Inside a microscope's side-tilt yoke, a coupling rod makes two parallel cranks turn together through 50 degrees each way. Its pins, with 8 mm journals in bushes of 10 mm outside diameter, stand 24 mm from their axles and 285 mm apart; take the upper pin as the origin, y up. Where the rod runs, the case's inner wall bulges to x = 58.6 between the pins, its outer wall stands at x = 93.4 and its lower end curves round the axle at a radius of 33.4 mm, while the rod moves up to 9 mm toward −x. Along the pins there is 13.5 mm of room. The head pushes the lower pin up with 900 N. A gas spring pushes up with 395 N on an M6 shoulder screw at (78, −25), and a coil spring pulls up with 70 N on an 8 mm pressed peg at (74, −200). Make 200 a year.

A straight rod would hit the bulging wall, so this one is a flat C. It is laser cut from 12.7 mm C45 plate, the thickest stock size that fits the 13.5 mm, with the fitting holes drilled and reamed in a jig, then zinc plated.

The band runs from x = 70 to 91. With the rod's 9 mm of side travel it still clears the inner wall by about 2.4 mm, and the outer wall by the same. Bending sets its width. The lower pin's 900 N acts 80 mm off the band's middle, and the springs' offset adds to it: about 103 N m near the top. On 12.7 × 21² / 6 = 933 mm³ that is 110 MPa, well within C45.

The eyes have a radius of only 8 mm round a 10 mm hole, since the lower one swings at 24 + 8 = 32 mm from its axle, 1.4 mm short of the case. That leaves 3 mm of steel, with a mean stress of 1,365 / (2 × 3 × 12.7) = 18 MPa at the upper pin. The upper bush carries 1,365 / (8 × 12.7) = 13 MPa.

The model, in build123d:

```python
"""Yoke rod. The upper pin is the origin; STRUT_HEAD and TILT_PEG are measured from the side-tilt axis, which lies 129 mm from it toward -x."""

import math
from typing import NamedTuple
from build123d import *

LINK, YOKE_DROP = 105, 285  # from the side-tilt axis to the cranks' axles, along x; between the two pins
YOKE_CRANK = 24
PY = (0, 1, 0)
PZ = (0, 0, 1)
NZ = (0, 0, -1)


def polar(r, angle, about=(0, 0)):
    return about[0] + r * math.cos(math.radians(angle)), about[1] + r * math.sin(math.radians(angle))


def belt(*wheels):
    """The outline round circles (x, y, r), anticlockwise; a negative r is a hollow."""
    spans = []
    for a, b in zip(wheels, wheels[1:] + wheels[:1]):
        out = math.degrees(math.atan2(b[1] - a[1], b[0] - a[0]) - math.acos((a[2] - b[2]) / math.dist(a[:2], b[:2])))
        spans.append((polar(a[2], out, a), polar(b[2], out, b), out))
    with BuildSketch() as sketch:
        with BuildLine():
            for wheel, before, after in zip(wheels, spans[-1:] + spans[:-1], spans):
                sweep = (after[2] - before[2]) % 360 - 360 * (wheel[2] < 0)
                ThreePointArc(before[1], polar(wheel[2], before[2] + sweep / 2, wheel), after[0])
                Line(after[0], after[1])
        make_face()
    return sketch.sketch


def turned(outside, inside=()):
    """A revolve through (diameter, z) points that rise in z; inside is the bore."""
    back = list(inside)[::-1] or [(0, outside[-1][1]), (0, outside[0][1])]
    with BuildPart() as part:
        with BuildSketch(Plane.XZ) as section:
            Polygon(*dict.fromkeys((d / 2, z) for d, z in [*outside, *back]), align=None)
        revolve(section.sketch, Axis.Z)
    return part.part


def mouth(at, way):
    """The place of something that goes in at a point along a way; its -z points that way."""
    return Plane(at, x_dir=Vector(way).cross(Vector(PZ if abs(way[2]) < 0.9 else PY)), z_dir=-Vector(way)).location


def level(points, z):
    return [(p[0], p[1], z) for p in points]


PITCH = {3: 0.5, 4: 0.7, 5: 0.8, 6: 1, 8: 1.25, 10: 1.5, 12: 1.75}
TAP_DRILL = {3: 2.5, 4: 3.3, 5: 4.2, 6: 5, 8: 6.8, 10: 8.5, 12: 10.2}
CLEAR = {3: 3.4, 4: 4.5, 5: 5.5, 6: 6.6, 8: 9, 10: 11, 12: 13.5}
LEAD_IN = 0.5
PIN_FIT = (0.025, 0.03)


class Cut(NamedTuple):
    """A machined feature: its mouth, the way into the metal, its diameter and depth, or its outline."""
    kind: str
    at: tuple
    way: tuple
    d: float
    depth: float
    outline: object = None
    pitch: float = None  # of a fine thread


def tapped(points, way, m, depth, pitch=None):
    return [Cut("tap", p, way, m, depth, pitch=pitch) for p in points]


def reamed(points, way, d, depth):
    return [Cut("ream", p, way, d, depth) for p in points]


def doweled(points, way, d, depth):
    """Reamed under size, for a hardened pin to be pressed in."""
    return reamed(points, way, d - PIN_FIT[d > 10], depth)


def pilot_depth(cut):
    """How deep the drill's full diameter goes under a tap or reamer."""
    return cut.depth + (3 * (cut.pitch or PITCH[cut.d]) if cut.kind == "tap" else 0.6)


def pilot_drill(cut):
    if cut.kind == "tap":
        return round(cut.d - cut.pitch, 1) if cut.pitch else TAP_DRILL[cut.d]
    return round(cut.d - (0.2 if cut.d <= 13 else 0.5), 1)


def cutter(cut):
    if cut.outline:
        return Solid.extrude(cut.outline, Vector(cut.way) * (-cut.depth if cut.kind == "face" else cut.depth))
    d, depth, point = cut.d, cut.depth, 0.3
    if cut.kind in ("tap", "ream"):
        core, end = pilot_drill(cut), pilot_depth(cut)
        shape = [(0, -end - point * core), (core, -end), (core, -depth), (d, -depth), (d, 0)]
    elif cut.kind == "countersink":
        shape = [(CLEAR[d], -depth), (CLEAR[d], (CLEAR[d] - 2.24 * d) / 2), (2.24 * d, 0)]
    elif cut.kind == "flare":
        shape = [(d, -depth), (d + 2 * depth, 0)]
    elif cut.kind == "seat":
        shape = [(d, -depth), (d, -LEAD_IN), (d + 2 * LEAD_IN, 0)]
    else:
        shape = [(0, -depth - point * d * (cut.kind == "drill")), (d, -depth), (d, 0)]
    return mouth(cut.at, cut.way) * turned(shape)


def machine(cuts):
    """Takes the features out of the part that is being built."""
    for kind in dict.fromkeys(c.kind for c in cuts):
        add([cutter(c) for c in cuts if c.kind == kind], mode=Mode.SUBTRACT)


ARM_PLATE = 12.7
STRUT_HEAD = (207, -25)
TILT_PEG = (203, -200)
YOKE_ROD_HOLES = [
    *reamed(level([(0, 0), (0, -YOKE_DROP)], ARM_PLATE), NZ, 10, ARM_PLATE + 1), *tapped([(STRUT_HEAD[0] - LINK - YOKE_CRANK, STRUT_HEAD[1], ARM_PLATE)], NZ, 6, ARM_PLATE + 2),
    *doweled([(TILT_PEG[0] - LINK - YOKE_CRANK, TILT_PEG[1], ARM_PLATE)], NZ, 8, ARM_PLATE + 1),
]


def yoke_rod_outline():
    return belt((0, -YOKE_DROP, 8), (37, -180, 54), (37, -37, 54), (0, 0, 8), (36, -44, -34), (36, -180, -34))


outline = yoke_rod_outline()
thickness = ARM_PLATE
cuts = YOKE_ROD_HOLES
openings = ()

with BuildPart() as part:
    extrude(outline, thickness, dir=PZ)
    for opening in openings:
        extrude(opening, thickness, dir=PZ, mode=Mode.SUBTRACT)
    machine(cuts)

result = part.part
```
